Design the hand lever that tightens a split clamp on a pole. It works as the nut of a fixed M6 screw, and the screw is set so that the clamp is tight with the lever upright.

Take the screw's axis and the outer face of its washer as datum. The washer is 12 mm across. The screw stands 9.9 mm out of it. Below the axis, the clamp's ring comes within 8.9 mm; above and outward there is free space.

The clamp needs 1.5 kN in the screw, from one gloved hand, and frees within 72° of turn. The pole is carried through doorways, so the lever should not catch. Outdoors, −20 to 55 °C. Each pole has two; make 240 a year.

Tightening an M6 screw to 1.5 kN takes about 0.2 × 1500 × 0.006 = 1.8 N m. With the tip's centre 25 mm from the screw, that is 72 N of finger force, and the lever is still only 40 mm long overall.

The hub has a radius of 8 mm. It covers the 12 mm washer and clears the clamp's ring by 0.9 mm as it turns. The tip radius is 7 mm, so the sides taper slightly and a glove finds a round end.

The lever is 10 mm thick and tapped M6 right through. It uses all 9.9 mm of the screw, whose end stays just below the outer face. That length of thread suits aluminium, so no steel insert is needed.

It is milled from a 6061-T6 block, with a 1 mm chamfer round both faces for the hand.

CAD program (build123d, mm):

```python
"""Short lever."""

from collections import namedtuple
from math import acos, degrees, radians, tan
from build123d import *

LEVER_T = 10
LEVER_HUB_R = 8
LEVER_TIP_R = 7
SHORT_LEVER = 25
METRIC = {2.5: (0.45, 2.9, 5), 3: (0.5, 3.4, 6), 4: (0.7, 4.5, 7.5), 5: (0.8, 5.5, 9.5), 6: (1, 6.6, 11), 8: (1.25, 9, 14), 12: (1.75, 13.5, 20)}
DRILL_POINT = 140
X, Y, Z = Vector(1, 0, 0), Vector(0, 1, 0), Vector(0, 0, 1)
Drilling = namedtuple("Drilling", "kind at along d depth blind pitch")


def tapped(at, along, d, depth, blind=False, pitch=None):
    return Drilling("tap", Vector(at), along, d, depth, blind, pitch or METRIC[d][0])


def pilot(hole):
    """Diameter and full depth of the drill that starts a hole."""
    if hole.kind == "tap":
        return round(hole.d - hole.pitch + 0.001, 1 if hole.d > 3 else 2), hole.depth + 2 * hole.pitch
    if hole.kind == "ream":
        return round(hole.d - (0.2 if hole.d < 13 else 0.5), 1), hole.depth + 0.6
    return hole.d, hole.depth


def cut_holes(holes):
    tools = []
    for hole in holes:
        mouth = Plane(hole.at, z_dir=hole.along)
        if hole.kind == "cone":
            tools.append(Solid.make_cone(hole.d / 2, 0, hole.depth, mouth))
        elif hole.blind and hole.kind != "sink":
            d, depth = pilot(hole)
            point = d / 2 / tan(radians(DRILL_POINT / 2))
            rim = [(0, 0), (hole.d / 2, 0), (hole.d / 2, hole.depth), *([(d / 2, hole.depth), (d / 2, depth)] if d < hole.d else []), (0, depth + point)]
            tools.append(mouth * Solid.revolve(Face(Wire.make_polygon([(r, 0, z) for r, z in rim])), 360, Axis.Z))
        else:
            tools.append(Solid.make_cylinder(hole.d / 2, hole.depth, mouth))
    for tool in tools:
        add(tool, mode=Mode.SUBTRACT)


def belt(*wheels):
    """The outline that runs anticlockwise round circles (x, y, radius): no radius is a corner, a negative one an inside bend."""
    wheels = [(Vector(w[0], w[1]), w[2] if len(w) > 2 else 0) for w in wheels]
    runs, edges = [], []
    for (a, ra), (b, rb) in zip(wheels, wheels[1:] + wheels[:1]):
        out = (b - a).normalized().rotate(Axis.Z, -degrees(acos((ra - rb) / (b - a).length)))
        runs.append((a + out * ra, b + out * rb))
    for (p, q), (following, _), (_, r) in zip(runs, runs[1:] + runs[:1], wheels[1:] + wheels[:1]):
        edges += [Edge.make_line(p, q), *([Edge.make_tangent_arc(q, q - p, following)] if r else [])]
    return Face(Wire(edges))


def prism(face, axis, start, end, mode=Mode.ADD):
    """Extrudes an outline drawn in (y, z), (x, z) or (x, y) along the third axis."""
    plane, way = {"X": (Plane.YZ, X), "Y": (Plane.XZ, Y), "Z": (Plane.XY, Z)}[axis]
    extrude(Pos(way * start) * (plane * face), end - start, dir=way, mode=mode)


LEVER_HOLES = [tapped((0, 0, LEVER_T), -Z, 6, LEVER_T)]
length = SHORT_LEVER

with BuildPart() as paddle:
    prism(belt((0, 0, LEVER_HUB_R), (length, 0, LEVER_TIP_R)), "Z", 0, LEVER_T)
    chamfer(paddle.edges().filter_by(Plane.XY), 1)
    cut_holes(LEVER_HOLES)

result = paddle.part
```
